The first gear of a micro servo sits on the motor's 0.7 mm steel shaft, knurled to 0.74, and turns at up to 27,500 rpm with 1.35 mN m at stall. It drives a nylon wheel of 47 teeth, module 0.2, pressure angle 25 degrees, on 5.5 mm centres; that wheel has an addendum of 0.95 module, a profile shift of -0.3 and teeth thinned by 0.2 module in the pinion's favour, and the mesh needs 0.07 mm of backlash. Measured from the wheel's lower face, the wheel is 0.7 mm wide, the motor's front lies at z = -0.2, the shaft ends at z = 1.4 and another gear passes at z = 2.4. We need 100,000 a year.

Centres of 5.5 mm at module 0.2 make 55 teeth in all, so this pinion has eight. With so few, the flanks would be undercut; a shift of +0.3 avoids that and matches the wheel. It is 2.1 mm over the tips.

Only 0.27 mm of wall remains between the tooth roots and the 0.7 mm bore. Nylon that thin would relax and slip on the shaft, so the pinion is brass. It comes from drawn pinion rod that already has its teeth, and is faced, drilled and parted in one chucking.

The wheel needs 0.7 mm of face, but I make the pinion 1.5 mm long to grip more of the knurl. It starts 0.1 mm above the motor and ends level with the shaft. A 0.1 mm lead-in at the lower mouth starts the press fit.

The part in FreeCAD (millimetres):

```python
"""Motor pinion; z = 0 is its own lower face, 0.1 mm below the wheel's."""

import math

import FreeCAD as App
import Part
from FreeCAD import Vector

MODULE, TEETH, SHIFT, ADDENDUM, SWELL, BACKLASH = 0.2, 8, 0.3, 0.95, 0.2, 0.07
PRESSURE_ANGLE, TIP_GAP = 25, 0.05
PINION_L = 1.5
PINION_BORE = 0.7
BORE_LEAD_IN = 0.1


def polar(radius, angle):
    return Vector(radius * math.cos(angle), radius * math.sin(angle), 0)


def gear_face():
    """The pinion's outline: involute teeth with full round roots, one tooth on +x."""
    alpha, step = math.radians(PRESSURE_ANGLE), 2 * math.pi / TEETH
    base = MODULE * TEETH / 2 * math.cos(alpha)
    tip = MODULE * (TEETH / 2 + SHIFT + ADDENDUM)
    root = tip - 2 * ADDENDUM * MODULE - TIP_GAP
    thickness = math.pi / 2 + 2 * SHIFT * math.tan(alpha) + SWELL - BACKLASH / MODULE / 2

    def roll(radius):
        return math.acos(min(base / radius, 1))

    def half(radius):
        return thickness / TEETH + math.tan(alpha) - alpha - math.tan(roll(radius)) + roll(radius)

    # The flank's foot, where the root's round runs into it without a notch
    foot = max(base, root)
    for _ in range(12):
        gap = step / 2 - half(foot)
        foot = max(base, root * math.cos(roll(foot) + gap) / (math.cos(roll(foot)) - math.sin(gap)))

    # A pinion's flank is two arcs through points of its involute
    flank = [foot + (tip - foot) * part for part in (0, 0.1, 0.3, 0.65, 1)]
    edges = []
    for k in range(TEETH):
        rising = [polar(r, k * step - half(r)) for r in flank]
        falling = [polar(r, k * step + half(r)) for r in reversed(flank)]
        points = [*rising, polar(tip, k * step), *falling, polar(root, (k + 0.5) * step), polar(foot, (k + 1) * step - half(foot))]
        for first in range(0, len(points) - 1, 2):
            edges.append(Part.Arc(*points[first:first + 3]).toShape())
    return Part.Face(Part.Wire(edges))


def bore_face(diameter, length):
    """Half the section of a through bore with a lead-in at its lower mouth."""
    r = diameter / 2
    points = [(0, 0), (r + BORE_LEAD_IN, 0), (r, BORE_LEAD_IN), (r, length), (0, length), (0, 0)]
    return Part.Face(Part.makePolygon([Vector(x, 0, z) for x, z in points]))


pinion = gear_face().extrude(Vector(0, 0, PINION_L))
bore = bore_face(PINION_BORE, PINION_L).revolve(Vector(0, 0, 0), Vector(0, 0, 1), 360)

result = pinion.cut(bore)
Part.show(result)
```
